This is the outer skin over the rear end of the robot's low base. X runs forward from the robot's centre, heights from the floor.

- It meets the side covers at X –300. Its skin may reach a radius of 790 and a half width of 492.
- Its foot is at 30. Supports lie under it at 212 in the middle and 227 at the end.
- M5 threads wait at height 212 (X –380, 295 each side; X –518, 120 each side) and behind the skirt at height 62: one each side at X –380, two at the end, 14° either side of the middle.
- A laser scanner looks out between 136 and 164, all round the end.
- A hand must reach the battery's isolator at X –400, 90 to the left.
- Three 22 mm panel units, 40 apart, and a 12 mm socket sit round X –572, 345 to the right.
- A bumper strip's cable enters at height 86, 6° to the right of the end's middle.

0 to 45 °C; 500 a year; tooling of a few thousand euros.

At 500 a year and with so little for tooling, a skin almost a metre wide can't have an injection mould. It is vacuum-formed from ABS, then trimmed and drilled on a router. Forming stretches the sheet to about 1.7 times its area, so a wall that averages about 3 takes a sheet 5 thick.

Forming asks for walls that leave the mould. The skirt leans by 2°, the upper edge is a rounded brow from 180 to 230, and the sunk deck has sloping sides with rounded corners.

Everything else is cut afterwards. The scanner's slot runs from 135 to 165 round the whole end, as far forward as about X –560; the sides ahead of it hold the upper and lower parts together. A 56 mm hole gives access to the isolator. The panel has three 22.3 holes and one of 12.3, and the bumper's plug passes a 13.5 hole.

Screw holes are 6.6 for M5. ABS grows about 0.5 mm more than the steel frame from the middle to the deck screws at 295 over 25 degrees, and the 0.8 of play takes that up.

The part in build123d (millimetres):

```python
"""Rear cover."""

import math
from functools import cache
from build123d import *

def grid(us, vs):
    return [(u, v) for u in us for v in vs]


def pair(half, middle=0):
    return (middle - half, middle + half)


def shifted(points, du, dv=0):
    return [(u + du, v + dv) for u, v in points]


SIDES = {-1: "right", 1: "left"}  # looking forward, along X
CLEAR = {3: 3.4, 4: 4.5, 5: 5.5, 6: 6.6, 8: 9, 10: 11, 12: 13.5}
BUTTON_HOLE = 22.3  # IEC 60947-5-1
BASE_R, BASE_HALF, BASE_CORNER = 790, 492, 200  # the safety edges bring it to 1600 x 1000
CLEARANCE, BROW_Z, RIM_Z, WELL_Z = 30, 180, 230, 215
BROW_END, BROW_SIDE, DRAFT, WALL = 42, 16, 2, 3
WELL_R, WELL_HALF, WELL_CORNER, WELL_SLOPE, WELL_BLEND = 552, 330, 50, 35, 6
SEAM_X, SEAM = 300, 1
SLOT_Z, SLOT_X, SLOT_OFF, SLOT_END_D = (135, 165), 590, 10, 63  # the scanners look out through it
EDGE_Z = (72, 100)
PANEL_AT = (-572, -345)
PANEL_HOLES = grid((-40, 0, 40), [0])
RELEASE_HOLES, RELEASE_D = [(20, -19)], 12.3  # a capped inlet that frees the wheels of a dead robot
FRAME_Z = WELL_Z - WALL
WEB_Y = 290
WEB_T = 10
WEB_MID = WEB_Y + WEB_T / 2
LID_WEB_XS = (0, 240)
COVER_WEB_X = 380
FLANGE_SCREWS = grid([518], pair(120))
TAB_Z = 62
TAB_XS = (-380, -282, 282, 380)
TAB_ANGLE = 14
BATTERY_X = -400
ISOLATOR_Y = 90
ISOLATOR_D = 56
PLUG_HOLE = 13.5
UNIT = {"x": Vector(1, 0, 0), "y": Vector(0, 1, 0), "z": Vector(0, 0, 1)}
PLANES = {"x": Plane.YZ, "y": Plane.XZ, "z": Plane.XY}
CUT, KEEP = Mode.SUBTRACT, Mode.INTERSECT


def tan(angle):
    return math.tan(math.radians(angle))


def outline(*corners):
    """A polygon; a corner's third number is its radius."""
    turn = sum(a[0] * b[1] - b[0] * a[1] for a, b in zip(corners, corners[1:] + corners[:1]))
    with BuildSketch() as s:
        Polygon(*[c[:2] for c in corners[:: 1 if turn > 0 else -1]], align=None)
        for c in corners:
            if len(c) > 2 and c[2]:
                fillet(s.vertices().sort_by_distance((c[0], c[1], 0))[0], c[2])
    return s.sketch


def rect(us, vs, radius=0):
    return outline((us[0], vs[0], radius), (us[1], vs[0], radius), (us[1], vs[1], radius), (us[0], vs[1], radius))


def discs(points, d):
    with BuildSketch() as s, Locations(*points):
        Circle(d / 2)
    return s.sketch


def slab(axis, sketch, start, end, mode=Mode.ADD):
    """Extrudes a sketch along an axis, from one coordinate to another."""
    extrude(Pos(UNIT[axis] * start) * (PLANES[axis] * sketch), abs(end - start), dir=UNIT[axis] * math.copysign(1, end - start), mode=mode)


def block(xs, ys, zs, radius=0, mode=Mode.ADD):
    slab("z", rect(xs, ys, radius), *zs, mode)


def holes(axis, points, d, start, end):
    slab(axis, discs(points, d), start, end, CUT)


def plan(radius, half, corner):
    """The base from above: its turning circle between two straight sides."""
    with BuildSketch() as s:
        Circle(radius)
        Rectangle(2 * half, 3 * radius, mode=KEEP)
        fillet(s.vertices(), corner)
    return s.sketch.face().rotate(Axis.Z, 90)


def skin_level(z, end=0, side=0):
    """The skin's outline at a height, set in at the ends and the sides."""
    lean = (z - CLEARANCE) * tan(DRAFT)
    return Pos(0, 0, z) * plan(BASE_R - lean - end, BASE_HALF - lean - side, BASE_CORNER - lean - (end + side) / 2)


def base_body(inset):
    """The base's outer shape, or with an inset the room inside it: drafted skirt, rounded brow, sunk deck."""
    rise = RIM_Z - BROW_Z

    def set_in(run, a):
        normal = Vector(math.cos(a) / run, math.sin(a) / rise).normalized()
        return run * (1 - math.cos(a)) + inset * (1 - normal.Y * math.sin(a)) / normal.X

    brow = [(BROW_Z + (rise - inset) * math.sin(a), set_in(BROW_END, a), set_in(BROW_SIDE, a)) for a in map(math.radians, (0, 20, 40, 60, 80))]
    top, wider = RIM_Z - inset, inset * tan(45 - WELL_SLOPE / 2)
    with BuildPart() as p:
        loft([skin_level(CLEARANCE - inset, inset, inset), skin_level(*brow[0])], ruled=True)
        loft([skin_level(*level) for level in brow[:-1]] + [skin_level(top, *brow[-1][1:])])
        extrude(Pos(0, 0, RIM_Z) * plan(*[size + wider + (RIM_Z - WELL_Z + inset) * tan(WELL_SLOPE) for size in (WELL_R, WELL_HALF, WELL_CORNER)]),
                RIM_Z - WELL_Z + inset, dir=(0, 0, -1), taper=WELL_SLOPE, mode=CUT)
        rim, deck = (p.faces().filter_by(Plane.XY).filter_by_position(Axis.Z, z - 0.1, z + 0.1)[0] for z in (top, WELL_Z - inset))
        fillet(rim.inner_wires()[0].edges(), WELL_BLEND - inset)
        fillet(p.faces().filter_by(Plane.XY).sort_by_distance(deck.center())[0].edges(), WELL_BLEND - WALL + inset)
    return p.part


@cache
def base_shell():
    return base_body(0) - base_body(WALL)


def skirt_spot(foot, z):
    """A place on the skirt above one of its foot points, Z pointing out of it."""
    return foot * Pos((CLEARANCE - z) * tan(DRAFT), 0, z) * Rot(0, 90 - DRAFT, 0) * Rot(0, 0, 90)


SKIRT_FEET = [Pos(x, side * BASE_HALF) * Rot(0, 0, 90 * side) for side in SIDES for x in TAB_XS] + [Rot(0, 0, end + a) * Pos(BASE_R, 0) for end in (0, 180) for a in pair(TAB_ANGLE)]
SKIRT_SPOTS = [skirt_spot(foot, TAB_Z) for foot in SKIRT_FEET]
EDGE_LEAD_SPOTS = [skirt_spot(Rot(0, 0, end + 6) * Pos(BASE_R, 0), sum(EDGE_Z) / 2) for end in (0, 180)]


def cut_from_shell(xs, ys):
    add(base_shell())
    block(xs, ys, (0, 2 * RIM_Z), mode=KEEP)
    for spots, d in ((SKIRT_SPOTS, CLEAR[6]), (EDGE_LEAD_SPOTS, PLUG_HOLE)):
        with Locations(*spots):
            Cylinder(d / 2, 4 * WALL, mode=CUT)
    holes("z", grid((*LID_WEB_XS, *pair(COVER_WEB_X)), pair(WEB_MID)), CLEAR[6], FRAME_Z - 1, RIM_Z)


def slit_plan(end):
    """The line, outside the skin, on which the round ends of the scanner slit have their centres."""
    with BuildSketch() as s:
        add(plan(BASE_R + SLOT_OFF, BASE_HALF + SLOT_OFF, BASE_CORNER + SLOT_OFF))
        add(rect((end * SLOT_X, end * 2 * BASE_R), pair(BASE_R)), mode=KEEP)
    return s.sketch


def end_cover(end):
    cut_from_shell((end * (SEAM_X + SEAM), end * 2 * BASE_R), pair(BASE_R))
    block((end * SLOT_X, end * 2 * BASE_R), pair(BASE_R), SLOT_Z, mode=CUT)
    holes("z", [(v.X, v.Y) for v in slit_plan(end).edges().filter_by(GeomType.LINE)[0].vertices()], SLOT_END_D, *SLOT_Z)
    holes("z", [(end * x, y) for x, y in FLANGE_SCREWS], CLEAR[6], FRAME_Z - 1, RIM_Z)


@cache
def make_rear_cover():
    with BuildPart() as p:
        end_cover(-1)
        holes("z", shifted(PANEL_HOLES, *PANEL_AT), BUTTON_HOLE, WELL_Z, RIM_Z + 1)
        holes("z", shifted(RELEASE_HOLES, *PANEL_AT), RELEASE_D, WELL_Z, RIM_Z + 1)
        holes("z", [(BATTERY_X, ISOLATOR_Y)], ISOLATOR_D, FRAME_Z - 1, RIM_Z)  # a hand reaches the battery's isolator
    return p.part


result = make_rear_cover()
```
